Design the pin that blocks a tool changer's lock and shows its state. It moves along z only; coupling face z = 0.

Open, it rests on a hardened slider whose top is at z 4.9. When locked, a 5.4 mm eye in the slider, with a 0.6 mm bevelled mouth, comes underneath, and the pin must drop 2.5 mm into it. At the next parking a 5 mm steel pin pushes it back up from below, as far as z 4.8; the slider then moves away beneath it.

Its bore is 5.2 mm up to z 6.2, and 6.2 mm from there to a cover plate at z 12.5 to 14 with a 3.2 mm hole. A coil spring, 3.8 inside and 4.5 outside, bears on the plate and pushes down with up to 2.7 N; it is 3.1 mm long with the pin up.

The operator reads the pin against the plate's top. It carries no steady side load. Quantity is 300 a year.

With only 2.7 N on it, the pin needs easy sliding and a colour that shows against the plate. Free-cutting brass does both, and every diameter turns from bar on one axis.

The 5 mm nose fits the eye with 0.4 to spare. Above it a flange, 6 across and 0.7 thick, takes the spring. The flange starts 3.8 mm up, so it lands on the bore's step at z 6.2 after exactly 2.5 mm of drop. The 3 mm stem guides the spring and passes through the plate.

Overall length is 11.6 mm: with the lock open the stem stands 2.5 mm above the plate, and once the pin has dropped it is flush.

The lifting pin stops 0.1 mm below the slider's top. The 0.3 mm chamfer on the nose, against the eye's bevel, lets the slider raise the pin that last bit.

The part in CadQuery (millimetres):

```python
"""Safety pin. Here z = 0 is the end of the nose, which lies 4.9 above the coupling face with the lock open."""

import cadquery as cq

EDGE = 0.3  # chamfers at both ends
ROBOT_H = 14
SLIDER_H = 4
SLIDER_Z = 0.9
SAFETY_DROP = 2.5
SAFETY_STEM = 3
SAFETY_NOSE = 5
SAFETY_NOSE_L = 3.8
SAFETY_FLANGE = 6
SAFETY_FLANGE_H = 0.7
SAFETY_L = ROBOT_H + SAFETY_DROP - SLIDER_Z - SLIDER_H  # flush with the plate when it has dropped

pin = (
    cq.Workplane("XY")
    .circle(SAFETY_NOSE / 2)
    .extrude(SAFETY_NOSE_L)
    .faces(">Z")
    .workplane()
    .circle(SAFETY_FLANGE / 2)
    .extrude(SAFETY_FLANGE_H)
    .faces(">Z")
    .workplane()
    .circle(SAFETY_STEM / 2)
    .extrude(SAFETY_L - SAFETY_NOSE_L - SAFETY_FLANGE_H)
    .faces("<Z or >Z")
    .edges()
    .chamfer(EDGE)
)

result = pin
```
